- A laser scanner on top of a driverless truck's pole must be set level, to a fraction of a degree, and stay so. This part carries it.
- Datum: the pole's axis.
- Below: three M8 studs, evenly spaced at radius 80, with nuts above and below the part.
- Above: the scanner's flat base, 104 mm in diameter and 0.8 kg, with three M6 threads at radius 34, each midway between two studs. Its screws come from below.
- A 7 mm lead with its plug rises on the axis.
- Spanners must reach all nuts with the scanner in place.
- 150 a year, indoors, with jolts from floor joints.

Three studs define a plane, so levelling needs no more than a flat disc between nuts. I cut it from 8 mm S235 by laser. For a scanner of 0.8 kg that is ample, and it stays flat when the nuts are tightened.

The disc is 190 mm across, which leaves 10.5 mm of steel outside the 9 mm stud holes. From one stud to the line through the other two is 120 mm. One turn of an M8 nut, 1.25 mm, therefore tilts the scanner by 0.6°, and a small part of a turn is easy to set. The nuts' corners stay 20 mm clear of the scanner's base, so a spanner gets in.

Three 6.6 mm holes at radius 34 take the scanner's screws. They lie between the studs, where their heads are easier to reach from below. A 36 mm hole in the middle lets the lead pass with its plug on.

The model, in CadQuery:

```python
"""Levelling plate."""

import cadquery as cq

CLEAR = {3: 3.2, 4: 4.5, 5: 5.5, 6: 6.6, 8: 9, 10: 11, 12: 13.5, 16: 17.5}
POLE_PLATE = (190, 8)
STUD_R = 80


def pole_disc():
    return (
        cq.Workplane("XY")
        .circle(POLE_PLATE[0] / 2)
        .extrude(POLE_PLATE[1])
        .faces(">Z")
        .workplane()
        .hole(36)
    )


plate = (
    pole_disc()
    .faces(">Z")
    .workplane(origin=(0, 0, POLE_PLATE[1]))
    .polarArray(STUD_R, 0, 360, 3)
    .hole(CLEAR[8])
    .faces(">Z")
    .workplane(origin=(0, 0, POLE_PLATE[1]))
    .polarArray(34, 60, 360, 3)
    .hole(CLEAR[6])
)

result = plate
```
